- Crossbar at the front of a 6U subrack. Six plug-in modules stop against it and are screwed to it. A second one, turned over, stands above them.
- Datum: front plane (the front faces of the subrack's 3 mm ears, not the rack's uprights behind them), lower edge of the subrack, middle of the width.
- Side plates: inner faces 437 mm apart, each with a 4.5 mm hole 13 behind and 12 up. An M4 countersunk screw reaches 11.5 mm inside.
- Module fronts: backs 2.5 behind the front plane, lower edges 10.5 up.
- Module screws: M3, at ±36.5, ±109.5 and ±182.5 across, 18.5 up, reaching 7 behind the front plane. They are undone at every service.
- Shelf: folded front face 20 behind; modules slide on its upper face, 25 up, whose front edge is rounded.
- A module pushed home hard: 100 N anywhere along the span; under 1 mm of bending.
- 4,000 a year, indoors.

One constant section has to hold threads, stop the modules and lead them in, so I extrude it in 6063-T6, saw it to 437 and anodise it.

The web lies from 2.5 to 7 behind the front plane. Its 4.5 mm gives each M3 screw nine turns. Below the module fronts a lip, 10 high, comes forward to the front plane. A screw port, bored 3.3 and open to the rear, runs the whole length, so the ends need only an M4 tap, 15 deep.

The upper flange rises 1.3 mm toward the back and ends at 24.8, just under the shelf's face, so a module rides up to the shelf's rounded edge.

The section has about 6,000 mm⁴ against a push from the front: 100 × 437³ / (48 × 69,000 × 6,000) = 0.4 mm. The holes are symmetrical, so the same rail serves above, where its six M3 holes stay empty.

The model, in CadQuery:

```python
"""Front rail."""

import cadquery as cq

WIDTH = 440
T = 1.5
SIDE = WIDTH / 2
INNER = SIDE - T
FACE = 2.5  # the backs of the module fronts, on the rail's web
RAIL_H, RAIL_D, RAIL_LIP, RAIL_WEB, RAIL_WALL = 23.5, 20, 10, 4.5, 2.5
RAIL_RAMP = T - 0.2  # the rail's upper flange rises toward the shelf's face and leads a module in
PORT_Y, PORT_Z, PORT_TAP = 13, 12, 15  # screw port
PITCH = 73
BAYS = [(i - 2.5) * PITCH for i in range(6)]
CAPTIVE_Z = 18.5


def rail():
    """Seen along x: a lip in front, the web that the module fronts bear on, two flanges and an open screw port."""
    web, top = FACE + RAIL_WEB, RAIL_H - RAIL_WALL
    length = 2 * INNER
    return (
        cq.Workplane("YZ", origin=(-INNER, 0, 0))
        .polyline([
            (0, 0), (RAIL_D, 0), (RAIL_D, RAIL_WALL), (3, RAIL_WALL), (3, 6.5), (web, 6.5),
            (web, top), (RAIL_D, top + RAIL_RAMP), (RAIL_D, RAIL_H + RAIL_RAMP),
            (FACE + 1, RAIL_H), (FACE, RAIL_H - 1), (FACE, RAIL_LIP), (0, RAIL_LIP),
        ])
        .close()
        .extrude(length)
        .edges("|X and <Y")
        .fillet(0.5)
        # screw port
        .moveTo((web + PORT_Y) / 2, PORT_Z)
        .rect(PORT_Y - web, 3)
        .extrude(length)
        .moveTo(PORT_Y, PORT_Z)
        .circle(4)
        .extrude(length)
        .moveTo(PORT_Y, PORT_Z)
        .circle(3.3 / 2)
        .cutBlind(length)
        .moveTo(PORT_Y + 5 / 2, PORT_Z)
        .rect(5, 1.6)
        .cutBlind(length)
    )


result = rail()
for hand in (-1, 1):
    tap = (
        cq.Workplane("YZ", origin=(hand * INNER, 0, 0))
        .moveTo(PORT_Y, PORT_Z)
        .circle(4 / 2)
        .extrude(-hand * PORT_TAP)
    )
    result = result.cut(tap)

captives = (
    cq.Workplane("XZ", origin=(0, FACE, 0))
    .pushPoints([(x, CAPTIVE_Z) for x in BAYS])
    .circle(3 / 2)
    .extrude(-RAIL_WEB)
)
result = result.cut(captives)
```
